An indoor floor robot weighing 18 kg loaded needs two feet under its nose that touch the floor only when it tips forward. Each sits under a 3.04 mm chassis floor, whose underside is 24 mm above the ground, at a 4.5 mm hole for an M4 × 12 screw from above, 76 mm ahead of the drive axle.

It must stay clear when the wheels meet a 1:12 ramp and when a 5 mm door strip passes, yet touch down before the robot has tipped 7.8° about its axle, 46 mm above the ground, because a nozzle further forward then runs out of travel. In a tip, one foot may take half the robot's weight, 90 N, while sliding on hard floor that it mustn't scratch. We need 20 a year.

The height comes first. At the foot's front edge, about 86 mm ahead of the axle, a 1:12 ramp has risen 7 mm. A 10 mm gap clears that and closes at a tip of about 7.4°, before the 7.8° allowed, so the foot is 14 mm tall.

Acetal slides well and is softer than a hard floor. It is turned from 19 mm bar, which keeps its full diameter against the chassis so the foot can't rock on its screw. A 6 mm radius round the bottom lets it ride over joints while sliding and leaves a flat 7 mm across. A tipped robot rests on the round edge, so no sharp corner meets the floor.

The M4 thread runs right through. The screw reaches 9 mm into it and ends 5 mm above the sliding face, so metal stays off the floor.

CAD program (FreeCAD, mm):

```python
"""Skid. The origin is on the screw's axis, in the top face, which meets the underside of the chassis floor."""

import FreeCAD as App
import Part
from FreeCAD import Vector

T_SHEET = 3.04
WHEEL_D = 92
AXLE_Z = WHEEL_D / 2
BRACKET_BASE = 19
FLOOR_TOP = AXLE_Z - BRACKET_BASE
FLOOR_UNDER = FLOOR_TOP - T_SHEET
SKID_D = 19.05
SKID_GAP = 10
SKID_NOSE = 6

radius, height = SKID_D / 2, FLOOR_UNDER - SKID_GAP
piece = Part.makeCylinder(radius, height, Vector(0, 0, -height))
nose = [e for e in piece.Edges if abs(e.CenterOfMass.z + height) < 0.001]
piece = piece.makeFillet(SKID_NOSE, nose)
piece = piece.cut(Part.makeCylinder(4 / 2, height, Vector(0, 0, -height)))

result = piece
Part.show(result)
```
